A 14.7 kg battery slides straight down into a drone and must lock there by itself. One finger releases it.

Datum: the lower edge of the notch in the battery's back face; y points away from the battery, z up.
- Notch: 36 mm wide, 16 high, 4.5 deep.
- Frame: a flat top face carries the latch. It passes through y = 30, z = -69 and rises by 9° away from the battery. M4 threads stand square to it there, 9 to each side of the middle. The face ends 13 mm behind the battery.

Guides take all sideways load. A rebound after landing can lift the battery with twice its weight, 290 N. Pesticide mist, dust, and several battery changes an hour. One for each aircraft, 20,000 a year.

Frequent changes call for a spring that neither rusts nor gets lost, so latch and spring are one moulding in glass-filled nylon. Its profile is the same across the whole width of 32 mm. It is moulded on its side, and the hook needs no slide.

A foot 4 mm thick lies on the frame under two screws. From it a tongue 2.8 mm thick stands up along the battery's back. Its hook reaches 3 mm into the notch, with 1 mm of play above the lower edge. The hook's underside slopes down into the battery by 15°, so its tip hangs 0.8 mm lower and still clears that edge by 0.2 mm on its way in and out.

The battery's foot pushes the sloping tab back on its way down. Over about 60 mm of free tongue, 3 mm of travel strains the root by 1.5 x 2.8 x 3 / 60² = 0.35 %, and takes roughly 15 N. The same tab is the finger's grip.

By itself, a lift of 290 N bends the foot most, at the edge of the screw heads: 290 N x 28 mm / 85 mm³ = 95 MPa. That is close to what damp nylon bears, so it has to be tested.

A hook with a level underside wouldn't hold that lift safely. With 5500 MPa for damp nylon, the foot's free end turns by 290 x 28² / (2 x 5500 x 171) = 0.12 rad, which tips the hook, 69 mm higher, back by 8 mm. It reaches in only 3 mm, so without friction, which spray makes uncertain, it would let go at about 100 N. Hence the slope of 15°. The battery's designer is asked to slope the lower face of the notch alike: from the same lower edge, 1.2 mm down over its depth of 4.5 mm. The lift then draws the hook in with 290 N x tan 15° = 78 N, where about 45 N is enough to keep it from tipping. Those 45 N also ease the foot, to (290 x 28 - 45 x 69) / 85 = 59 MPa. The test has to show both. Until the notch has that slope, the latch doesn't hold the lift safely: in a notch with a level lower face the hook still fits, but holds no better than a level one and can let go at about 100 N. No battery with such a notch may fly.

CAD program (CadQuery, mm):

```python
"""Battery latch."""

from math import cos, radians, tan
import cadquery as cq

FRONT_HINGE_Y, FRONT_HINGE_Z = -290, 612
HINGE_TILT = 9
FORK_OUT = 39
WEB_BACK = 21
BEAM_SLOPE, BEAM_RISE, BEAM_SPAN = 26, 18, 627
BATTERY_Y = 208
BATTERY_BACK, BATTERY_NOTCH, LATCH_SCREWS = BATTERY_Y + 72, 570, [(x, 4) for x in (-9, 9)]
X_AXIS = (1, 0, 0)
HALF_BEAM = cq.Location((0, BEAM_SPAN / 2, BEAM_RISE))
FRONT = cq.Location((0, FRONT_HINGE_Y, FRONT_HINGE_Z), X_AXIS, HINGE_TILT)
BEAM = FRONT * cq.Location((0, 0, 0), X_AXIS, -BEAM_SLOPE) * HALF_BEAM
REAR = BEAM * HALF_BEAM * cq.Location((0, 0, 0), X_AXIS, BEAM_SLOPE + 180)


def outline(x, shape, inset=0):
    """The wire at x through clockwise corners (y, z) or (y, z, radius), drawn in all round by inset."""
    at = [cq.Vector(c[0], c[1]) for c in shape]
    wire = cq.Workplane("YZ", origin=(x, 0, 0))
    for i, c in enumerate(shape):
        here = at[i]
        a = (here - at[i - 1]).normalized()
        b = (at[(i + 1) % len(at)] - here).normalized()
        here = here + cq.Vector(a.y + b.y, -a.x - b.x) * (inset / (1 + a.dot(b)))
        r = 0
        if len(c) > 2 and c[2]:
            r = c[2] - inset if a.cross(b).z < 0 else c[2] + inset
        half = a.getAngle(b) / 2
        start = here - a * (r * tan(half))
        wire = wire.lineTo(start.x, start.y) if i else wire.moveTo(start.x, start.y)
        if r:
            middle = here + (b - a).normalized() * (r / cos(half) - r)
            end = here + b * (r * tan(half))
            wire = wire.threePointArc((middle.x, middle.y), (end.x, end.y))
    return wire.close().val()


LATCH_FOOT = 4


def battery_latch_moulding():
    """A tongue whose hook springs into the battery's notch; a finger pulls its tab back.
    Drawn upside down: z points down, square to the frame's top face, and y runs along that face toward the battery.
    The lower edge of the notch lies at y = 22.9, z = -111.9"""
    back, hook, seat = BATTERY_BACK + 0.05, BATTERY_NOTCH + 1, -FORK_OUT
    tip = hook - 3 * tan(radians(15))  # the underside slopes; once the notch's lower face slopes alike, a lift draws the hook in
    tongue = [(back, 506, 9), (back, hook, 0), (back - 3, tip, 0), (back - 3, hook + 4, 2), (back + 10, hook + 30, 1), (back + 12.4, hook + 28.8, 1),
              (back - 0.4, hook + 3.6, 0.6), (back + 2.8, hook + 3.6, 1.6), (back + 2.8, 509, 6)]
    tongue = [(*(REAR.inverse * cq.Location((0, y, z))).toTuple()[0][1:], r) for y, z, r in tongue]
    profile = [(-5, seat - LATCH_FOOT, 1), (-5, seat), (WEB_BACK, seat), *tongue, (WEB_BACK - 1, seat - LATCH_FOOT, 6)]
    sections = [outline(x, profile, abs(x) * tan(radians(0.5))) for x in (-16, 0, 16)]
    return cq.Workplane(obj=cq.Solid.makeLoft(sections, True))


bores = (
    cq.Workplane("XY", origin=(0, 0, -FORK_OUT - LATCH_FOOT - 1))
    .pushPoints(LATCH_SCREWS)
    .circle(4.5 / 2)
    .extrude(LATCH_FOOT + 2)
)

result = battery_latch_moulding().cut(bores)
```
